- Where a coil of another phase crosses over a bundle of motor wire, this piece keeps them apart. 460 V between phases.
- Datum: the stator core's end face, the motor's axis, and the bundle's middle plane.
- Bundle: radius 49 to 69 mm, 26 degrees wide, 4 to 10 mm above the core. It comes out of three slots 10 degrees apart, whose liners stand 3 mm out of the core.
- Its own coil rises from it at radius 62.5 to 69 mm and must not be hindered.
- The crossing coil lies inside that, somewhere from radius 49 to 62.25 mm, and starts 10.25 mm above the core. Outside radius 59.55 mm it starts only 14.5 mm up.
- A sheet of insulation stands between them at radius 62.25 to 62.5 mm; its lower edge is 10.25 mm up. No gap may open there.
- The rotor turns at radius 47.15 mm up to the core's end face, and at 46.5 mm beyond it.
- Varnished and baked; 24,000 a year.

The bundle has to be covered on top and at both sides, but left open where its own coil rises. That makes a small folded hood. I use 0.25 mm aramid paper: it fills the space between bundle and crossing coil, folds without cracking, and stands the baking. It is cut flat on a steel-rule die and folded over a form.

The roof lies 10 mm above the core. Two legs, 15 degrees to each side, run down to the core's face; there they stand midway between slots, clear of the liners. The hood reaches from radius 48.3 to 70 mm, a little past the copper at both ends, and stays 1.15 mm off the rotor at the core's face and 1.8 mm off it beyond.

A notch in the roof lets the coil out. At the notch's inner edge the paper folds up into a lip that laps the standing sheet by 4 mm, to leave wire no straight way through the joint. The sheet is round, so one flat lip would leave a gap behind it, 2.1 mm wide in the middle, that leads straight up from the bundle to the crossing coil. The lip is therefore slit into three tabs 10.1 mm wide and 9.5 degrees apart, each folded up square to its own radius with its outer face 62 mm from the axis. They follow the sheet to within 0.25 mm, and the slits between and beside them are about 0.2 mm wide: too narrow for the bundle's wire, and filled by the varnish. The lip narrows by 2 mm a side toward its top.

CAD program (OpenSCAD, mm):

```openscad
// Knuckle paper U.

$fn = 360;
eps = 0.01;

YOKE_R = 77.5;
MOTOR_POLES = 4;
PHASES = "UVW";
COIL_IN_R = 49;
TIER = 6.5;
PHASE_PAPER = 0.25;
COIL_NECK = 10;
PAPER_IN_R = 48.3;
PAPER_OUT_R = 70;
PAPER_LAP = 4;
LIP_TAPER = 2;
LIP_FACE = 62;  // outer faces of the lip's tabs, from the axis
TAB_WIDE = 10.1;
TAB_PITCH = 9.5;  // degrees
COIL_ARCH = COIL_NECK + PHASE_PAPER;
PAPER_FOLD = 2 * PHASE_PAPER;
POLE_ARC = 360 / MOTOR_POLES;
BELT_ARC = POLE_ARC / len(PHASES);
TIER_R = COIL_IN_R + (len(PHASES) - 1) * (TIER + PHASE_PAPER);  // phase U has the outermost tier

// Half the width of the notch in a knuckle paper's top, that far from the axis. The coil rises through it.
function notch_edge(x) = x * tan(BELT_ARC / 2) - (PAPER_FOLD + PHASE_PAPER) / cos(BELT_ARC / 2);

// Where the notch begins. From there the lip's tabs carry the roof on, and fold up inside the round sheet of insulation:
// each is 0.04 mm off it at the edges, 0.25 mm in the middle.
root = (TIER_R - PHASE_PAPER) * cos(BELT_ARC / 2) - PAPER_FOLD;
clear = TIER_R + 3 * TIER;
wide = TAB_WIDE / 2;
top = COIL_ARCH + PAPER_LAP;

function fold_arc(r, angles) = [for (a = angles) [r * cos(a) - PAPER_FOLD, r * sin(a) - PAPER_FOLD]];

// Section of a folded paper: its outer corner at the origin, its legs along -x and -y.
module fold(across, down) {
    t = PHASE_PAPER;
    polygon(concat(
        [[0, -down]],
        fold_arc(PAPER_FOLD, [0:5:90]),
        [[-across, 0], [-across, -t]],
        fold_arc(PAPER_FOLD - t, [90:-5:0]),
        [[-t, -down]]
    ));
}

// One tab of the lip, its middle on +X. Side is 0 for the middle tab, and -1 or 1 for the outer ones, which narrow toward the lip's ends.
module tab(side) {
    intersection() {
        translate([LIP_FACE, 0, COIL_NECK])
            rotate([90, 0, 0])
                linear_extrude(2 * wide + 2, center = true)
                    mirror([0, 1])
                        fold(PAPER_FOLD + 2.5, top - COIL_NECK + 1);
        rotate([90, 0, 90])
            linear_extrude(YOKE_R)
                polygon([
                    [wide, 0], [wide, COIL_ARCH + PHASE_PAPER], [wide - LIP_TAPER * max(side, 0), top],
                    [-wide - LIP_TAPER * min(side, 0), top], [-wide, COIL_ARCH + PHASE_PAPER], [-wide, 0]
                ]);
    }
}

module lip() {
    for (side = [-1:1])
        rotate([0, 0, side * TAB_PITCH]) tab(side);
}

// One side of the cap, reaching just past the middle.
module cap_side() {
    rotate([0, 0, BELT_ARC / 2])
        rotate([90, 0, 90])
            linear_extrude(YOKE_R)
                translate([0, COIL_ARCH])
                    fold(PAPER_OUT_R * sin(BELT_ARC / 2) + 1, COIL_ARCH);
}

module cap() {
    difference() {
        intersection() {
            union() {
                cap_side();
                mirror([0, 1, 0]) cap_side();
            }
            translate([0, 0, -eps])
                linear_extrude(top + 2 * eps)
                    difference() {
                        circle(PAPER_OUT_R);
                        circle(PAPER_IN_R);
                    }
        }
        translate([0, 0, -2 * eps])
            linear_extrude(top + 4 * eps)
                polygon([
                    [root, -notch_edge(root)], [clear, -notch_edge(clear)],
                    [clear, notch_edge(clear)], [root, notch_edge(root)]
                ]);
    }
}

union() {
    cap();
    lip();
}
```
